This insulating core carries an AC connector's contacts into an inverter port. Heights are from the sleeve's rim, angles from the grooved arm.

- Port, floor at −4 mm: shroud 21.7 mm inside, 23.7 mm outside, 14 mm deep; 4 mm pins on a 12 mm circle at 60°, 180°, 300°; barrier with three arms, 1.8 × 7.5 × 13.5 mm, one grooved 1.5 mm, full width.
- Sleeve: 27 mm bore, coning from 26.6 to 25.6 mm at 12.4 to 13.3 mm; windows 7.6 × 4.2 mm at ±90°, from 2.7 mm; channel at 0°, 6.4 mm wide, to 12.2 mm.
- Contacts: 5.4 mm sockets under 9 × 11 mm terminals, shoulders at 13 mm; flats 3.7 mm off axis; M4 side screws at 19.8 mm, 1 N·m.
- Retainer: 9.1 mm spigots, 3 mm catches facing 90°, 180°, 270°, tops at 28.1 mm.
- Seal to sleeve and shroud; hold 100 N; separate by hand, only when unplugged.
- 200,000 a year.

One piece must insulate, seal, latch and hold the contacts, so I mould it in flame-retardant nylon, unfilled because its tabs have to bend.

- Two 7 mm tabs hang from the deck, with barbs reaching 14.2 mm radius. Releasing them takes 0.75 mm of bend. The shroud passes 0.1 mm behind them and blocks that while plugged in.
- Each terminal room is 9.15 mm wide at its base, so its walls take the screw's torque. A key against the contact's flat keeps the screw facing its opening.
- Grooves for 1.5 mm cord give about 20% squeeze, at the sleeve's bore and inside the shroud.
- The pocket clears the barrier. A 1.6 mm rib, flush with the face, admits only the grooved arm.
- Slots free an arm in each tower, so that the retainer's catches can snap in.
- The nose has a groove to pull by.
- A fin separates two neighbouring screws.

Slides form the outside grooves and side openings.

CAD program (CadQuery, mm):

```python
"""Socket insert."""

from math import cos, radians, sin, tan
import cadquery as cq

DRAFT, BORE_DRAFT, PLAY, SNAP_PLAY, EDGE = 0.8, 1, 0.15, 0.25, 0.3
SLOPE, BORE_SLOPE = tan(radians(DRAFT)), tan(radians(BORE_DRAFT))
WINDOW_H = 4.2
WINDOW_Z = 2.7
MOUTH_R, STEP_Z, SEAT_R, SEAT_Z = 13.5, 12.4, 12.8, 13.3  # a cone leads the O-ring to its seat and stops the insert
WALL = 2
STEP_R = MOUTH_R - BORE_SLOPE * STEP_Z
POLE_R, POLES = 6, {"line": 60, "neutral": 300, "earth": 180}
SCREW_WAYS, CATCH_WAYS = (0, 0, 90), (90, 270, 180)  # the screws face well off the radius, so that they clear the sleeve when open
NOSE_R, FACE_R, NOSE_OUT, NOSE_CHAMFER = 10.7, 9.2, 4, 1.2  # the nose stands out of the rim
PULL_Z, PULL_W, PULL_R = -2.1, 1.8, 9.7  # a groove by which the insert is drawn or levered out
POCKET_R, POCKET_BLEND, TUBE_D, RIB_W, RIB_X = 8.3, 0.8, 7.8, 1.6, 6.5  # the pocket for the barrier, and the polarising rib in it
ENTRY_D, ENTRY_CHAMFER, ENTRY_TOP, SOCKET_ROOM = 4.4, 0.4, 1.6, 6  # live metal lies 7.5 mm behind the face
DECK_Z, DECK, RING_R, ROOT_BLEND = 11.5, 1.7, 10, 0.5
TOWER_D, TOWER_TOP, TERMINAL_Z, ACCESS_D = 12.2, 30, 13, 4.8
TERMINAL_ROOM, ROOM_DRAFT = 9.15, 0.6  # a close room, so that the terminal and not the leaves takes the screw's torque
TAB_W, TAB_Y, TAB_END, BARB_R, BARB_LAND = 7, 11.95, 2.2, 14.2, 0.6
FIN_X, FIN_T = 12.2, 1.4  # a fin parts the screws of line and neutral
KEY_Z, KEY_H, KEY_W, KEY_X = 10.2, 1.8, 5.6, 13.9
GROOVE_W = 2
LAND = 1
GROOVE_Z = 14.3
GROOVE_R = 11.55
NOSE_GROOVE_Z = 0.6
NOSE_GROOVE_R = 9.65
RING_TOP = GROOVE_Z + GROOVE_W + LAND
TERMINAL_L = 11
FLAT_X, FLAT_L = 3.7, 2  # a flat keys the contact with its screw behind the access hole
SCREW_H = 6.8
SCREW_Z = TERMINAL_Z + SCREW_H
FLOAT = 0.1
CATCH_W = 3
CATCH_H = 2.4
CATCH_Z = 4
ARM_W = 5.4
ARM_L = 7.5
ARM_GAP = 1
SPIGOT_Z = TERMINAL_Z + TERMINAL_L + FLOAT
ON_FLOOR = (True, True, False)


def polar(angle, r=1, z=0):
    return cq.Vector(r * cos(radians(angle)), r * sin(radians(angle)), z)


def poles(z=0, ways=SCREW_WAYS):
    """A place on each pole's axis, with its x toward the screw or the catch: line, neutral, earth."""
    return [cq.Location(polar(angle, POLE_R, z), cq.Vector(0, 0, 1), way) for angle, way in zip(POLES.values(), ways)]


def insert_hull():
    """The insert's round body, solid: nose, deck, the cone that meets the sleeve's, and the ring, with the nose's two grooves."""
    deck_r, land_r, rise = STEP_R - PLAY, SEAT_R - PLAY, PLAY * (SEAT_Z - STEP_Z) / (STEP_R - SEAT_R)
    hull = (
        cq.Workplane("XZ")
        .polyline([(0, -NOSE_OUT), (FACE_R, -NOSE_OUT), (NOSE_R, NOSE_CHAMFER - NOSE_OUT), (NOSE_R, DECK_Z), (deck_r, DECK_Z),
                   (deck_r, STEP_Z + rise), (land_r, SEAT_Z + rise), (land_r - BORE_SLOPE * (RING_TOP - SEAT_Z), RING_TOP),
                   (RING_R + SLOPE * (RING_TOP - DECK_Z), RING_TOP), (RING_R, DECK_Z + DECK), (0, DECK_Z + DECK)])
        .close()
        .revolve(360, (0, 0, 0), (0, 1, 0))
    )
    for r, z, width in (PULL_R, PULL_Z, PULL_W), (NOSE_GROOVE_R, NOSE_GROOVE_Z, GROOVE_W):
        groove = (
            cq.Workplane("XZ")
            .moveTo(r + WALL / 2, z + width / 2)
            .rect(WALL, width)
            .revolve(360, (0, 0, 0), (0, 1, 0))
        )
        hull = hull.cut(groove)
    return hull


def insert_tabs():
    """Two tabs that hang from the deck, each with a ramped barb whose square face stands in a window of the sleeve."""
    r, catch_z, top = MOUTH_R - PLAY, WINDOW_Z + SNAP_PLAY, WINDOW_Z + WINDOW_H - PLAY
    inside = (
        cq.Workplane("YZ")
        .rect(2 * TAB_Y, 2 * DECK_Z)
        .extrude(TAB_W, both=True)
        .edges("|X")
        .fillet(ROOT_BLEND)
    )
    return (
        cq.Workplane("XZ")
        .polyline([(NOSE_R, TAB_END), (r, TAB_END), (r, catch_z), (BARB_R, catch_z), (BARB_R, catch_z + BARB_LAND),
                   (r - BORE_SLOPE * top, top), (STEP_R - PLAY, DECK_Z), (NOSE_R, DECK_Z)])
        .close()
        .revolve(360, (0, 0, 0), (0, 1, 0))
        .intersect(cq.Workplane("XY").box(TAB_W, 3 * BARB_R, DECK_Z, centered=ON_FLOOR))
        .cut(inside)
    )


def insert_pocket():
    """What is hollow in the mating face: the pocket round the three socket tubes and the polarising rib, and the pin entries."""
    entry_l, entry_r = NOSE_OUT + ENTRY_TOP, ENTRY_D / 2
    outlines = []
    for z in (-NOSE_OUT, DECK_Z):
        lean = SLOPE * (z + NOSE_OUT)
        outline = (
            cq.Sketch()
            .circle(POCKET_R - lean)
            .push(poles(ways=POLES.values()))
            .circle(TUBE_D / 2 + lean, mode="s")
            .reset()
            .push([(POCKET_R, 0)])
            .rect(2 * (POCKET_R - RIB_X + lean), RIB_W + 2 * lean, mode="s")
            .reset()
            .vertices()
            .filter(lambda vertex: vertex.Center().Length > POCKET_R - EDGE)
            .fillet(POCKET_BLEND)
            .reset()
        )
        outlines.append(outline.moved(cq.Location(cq.Vector(0, 0, z))))
    pocket = cq.Workplane("XY").placeSketch(*outlines).loft(ruled=True)

    chamfer = cq.Solid.makeCone(entry_r + ENTRY_CHAMFER, entry_r, ENTRY_CHAMFER)
    entry = cq.Solid.makeCone(entry_r + SLOPE * entry_l, entry_r, entry_l)
    for place in poles(-NOSE_OUT):
        pocket = pocket.union(chamfer.moved(place)).union(entry.moved(place))
    return pocket


def contact_cavity():
    """The stepped room for one contact, on the z axis, with a key for its flat."""
    socket_h, terminal_h = TERMINAL_Z - ENTRY_TOP, TOWER_TOP - TERMINAL_Z
    slope = tan(radians(ROOM_DRAFT))
    socket = cq.Solid.makeCone(SOCKET_ROOM / 2, SOCKET_ROOM / 2 + slope * socket_h, socket_h, cq.Vector(0, 0, ENTRY_TOP))
    terminal = cq.Solid.makeCone(TERMINAL_ROOM / 2, TERMINAL_ROOM / 2 + slope * terminal_h, terminal_h, cq.Vector(0, 0, TERMINAL_Z))
    key = (
        cq.Workplane("XY", origin=(FLAT_X + PLAY + WALL / 2, 0, TERMINAL_Z))
        .box(WALL, TERMINAL_ROOM, FLAT_L - SNAP_PLAY, centered=ON_FLOOR)
    )
    return cq.Workplane(obj=socket).union(terminal).cut(key)


def screw_opening():
    """One pole's access hole, open down to the ring."""
    r = ACCESS_D / 2
    return (
        cq.Workplane("YZ")
        .moveTo(-r, RING_TOP)
        .lineTo(r, RING_TOP)
        .lineTo(r, SCREW_Z)
        .threePointArc((0, SCREW_Z + r), (-r, SCREW_Z))
        .close()
        .extrude(TOWER_D)
    )


def catch_openings():
    """One pole's window for the retainer's catch, in an arm that two slots set free."""
    slot_y, slot_z = (ARM_W + ARM_GAP) / 2, TOWER_TOP - ARM_L / 2
    return (
        cq.Workplane("YZ")
        .moveTo(0, SPIGOT_Z + CATCH_Z - CATCH_H / 2)
        .rect(CATCH_W + 2 * PLAY, CATCH_H + 2 * PLAY)
        .pushPoints([(-slot_y, slot_z), (slot_y, slot_z)])
        .rect(ARM_GAP, ARM_L)
        .extrude(TOWER_D)
    )


tower_h = TOWER_TOP - DECK_Z - DECK
body = insert_hull().union(insert_tabs())

# three terminal towers, webbed together, and the fin
tower = cq.Solid.makeCone(TOWER_D / 2, TOWER_D / 2 - SLOPE * tower_h, tower_h)
for place in poles(DECK_Z + DECK):
    body = body.union(tower.moved(place))
web = cq.Workplane("XY", origin=(0, 0, DECK_Z + DECK)).circle(POLE_R / 2).extrude(tower_h)
fin = (
    cq.Workplane("XY", origin=(0, 0, DECK_Z + DECK))
    .moveTo(FIN_X / 2, 0)
    .rect(FIN_X, FIN_T)
    .extrude(tower_h, taper=DRAFT)
)
body = body.union(web).union(fin)

# the body O-ring's groove, which runs through their walls
body = body.cut(
    cq.Workplane("XY", origin=(0, 0, GROOVE_Z)).circle(MOUTH_R).circle(GROOVE_R).extrude(GROOVE_W)
)

# the key that runs in the sleeve's channel
body = body.union(
    cq.Workplane("XY", origin=(KEY_X / 2, 0, KEY_Z)).box(KEY_X, KEY_W, KEY_H, centered=ON_FLOOR)
)

body = body.cut(insert_pocket())
cavity, opening, catch = contact_cavity().val(), screw_opening().val(), catch_openings()
for place in poles():
    body = body.cut(cq.Workplane(obj=cavity.moved(place)))
    body = body.cut(cq.Workplane(obj=opening.moved(place)))
for place in poles(ways=CATCH_WAYS):
    for solid in catch.solids().vals():
        body = body.cut(cq.Workplane(obj=solid.moved(place)))

result = body
```
